We need 120 upright spindles a year for the swing arm that takes finished leads from a crimping press and drops them into a tray, indoors, swinging 80° out and back 1,800 times an hour. A geared stepper above gives 2 N m, or 4.5 N m stalled; the arm below weighs about 0.5 kg, centred 110 mm out, and carries 0.2 kg at 190 mm. Measured up from the lower bearing's underside, the spindle runs in two 6001 bearings at 0 to 8 and 17 to 25 mm, with a sleeve between their inner rings; it carries the arm's slit clamping hub, bore 12 mm, at -34 to -4 mm, below a 23 mm opening in the housing, and above the bearings a home-switch flag, bore 8 mm, at 36 to 43 mm, then a clamping coupling, bore 8 mm, in which the motor's shaft reaches down to 57 mm.

Hub, bearings and coupling must share one axis, so I turn the spindle from C45 in two holdings: the hub's seat first, then, held by it, everything above. It is nickel-plated.

A 16 mm collar, 4 mm high, separates the two jobs. The hub butts against it from below, and the lower bearing's inner ring sits on it from above. An M12 x 1 thread over the bearings takes a lock nut, which clamps both inner rings and the sleeve down on the collar. The thread's 2 mm run-out groove lies inside the upper ring, so the nut can reach the ring, which keeps 6 mm of seat.

The bearing seat is 12.008 mm, a light press fit. The hub's seat at 11.98 mm and the top end at 7.98 mm let hub, flag and coupling slide on before they are tightened.

That top end is the weakest section: 16 × 4,500 / (π × 8³) = 45 MPa in torsion with the motor stalled, which C45 bears unhardened. It stops 2 mm short of the motor's shaft.

CAD program (build123d, mm):

```python
"""Unloader spindle, upright along z; the lower bearing's underside is at z = 134."""

import math
from collections import namedtuple
from build123d import *

TIGHT = 0.008
X, Y, Z = Vector(1, 0, 0), Vector(0, 1, 0), Vector(0, 0, 1)


def lift(axis, u, v, w):
    """The point of a sketch across an axis: (y, z) across X, (x, z) across Y, (x, y) across Z."""
    return Vector(w, u, v) if axis is X else Vector(u, w, v) if axis is Y else Vector(u, v, w)


def rounded_edges(corners, radii, closed=True):
    """Lines through the corners, with a tangent arc at each that has a radius."""
    edges, ends = [], []
    for k, (p, radius) in enumerate(zip(corners, radii)):
        if not radius:
            ends.append((p, p, None))
            continue
        m, n = (corners[k - 1] - p).normalized(), (corners[(k + 1) % len(corners)] - p).normalized()
        half = math.acos(m.dot(n)) / 2
        leg, crown = radius / math.tan(half), p + (m + n).normalized() * (radius / math.sin(half) - radius)
        ends.append((p + m * leg, p + n * leg, crown))
    for (start, end, crown), following in zip(ends, ends[1:] + ends[:1] * closed):
        if crown is not None:
            edges.append(Edge.make_three_point_arc(start, crown, end))
        if (following[0] - end).length > 1e-5:
            edges.append(Edge.make_line(end, following[0]))
    return edges


def turn(profile, axis=Z, centre=(0, 0), mode=Mode.ADD):
    """Revolves corners (diameter, position along the axis[, radius])."""
    corners = [lift(axis, centre[0] + p[0] / 2, centre[1], p[1]) for p in profile]
    face = Face(Wire(rounded_edges(corners, [p[2] if len(p) > 2 else 0 for p in profile])))
    revolve(face, Axis(lift(axis, *centre, 0), axis), mode=mode)


def stepped(start, *steps, hole=0, edge=0):
    """Profile of a shaft or bush from (diameter, end[, radius at that end]) steps; edge chamfers both ends."""
    corners, at = [], start
    for diameter, end, *radius in steps:
        corners += [(diameter, at), (diameter, end, *radius)]
        at = end
    if edge:
        way, (first, _), (last, _) = math.copysign(edge, at - start), corners[0], corners[-1]
        corners = [(first - 2 * edge, start), (first, start + way), *corners[1:-1], (last, at - way), (last - 2 * edge, at)]
    return [(hole, start), *corners, (hole, at)]


Thread = namedtuple("Thread", "pitch clearance cap counterbore key button")
METRIC = {3: Thread(0.5, 3.4, 5.5, 6, 2.5, 5.7), 4: Thread(0.7, 4.5, 7, 8, 3, 7.6), 5: Thread(0.8, 5.5, 8.5, 10, 4, 9.5),
          6: Thread(1, 6.6, 10, 11, 5, 10.5), 8: Thread(1.25, 9, 13, 15, 6, 14), 10: Thread(1.5, 11, 16, 18, 8, 17.5)}


def relief(d, pitch):
    """Diameter and width of the groove in which a thread runs out."""
    return round(d - 1.5 * pitch, 1), 2 * pitch


def stud(d, tip, shoulder, pitch=None):
    """Steps of a thread from its tip, with the relief before its shoulder."""
    neck, width = relief(d, pitch or METRIC[d].pitch)
    return (d, shoulder + math.copysign(width, tip - shoulder)), (neck, shoulder)


HEAD_Z = (162, 281)
UNLOAD_PLATE_Z = (HEAD_Z[0] - 10, HEAD_Z[0])
HUB_Z = (100, 130)
UNLOAD_SEATS = (134, UNLOAD_PLATE_Z[1] - 3)
FLAG_Z = (170, 177)
SPINDLE_TOP = 189

with BuildPart() as part:
    turn(stepped(SPINDLE_TOP, (7.98, FLAG_Z[0]), *stud(12, FLAG_Z[0], UNLOAD_SEATS[1] - 2, 1), (12 + TIGHT, UNLOAD_SEATS[0]), (16, HUB_Z[1]), (11.98, HUB_Z[0]), edge=0.5))  # M12 x 1

result = part.part
```
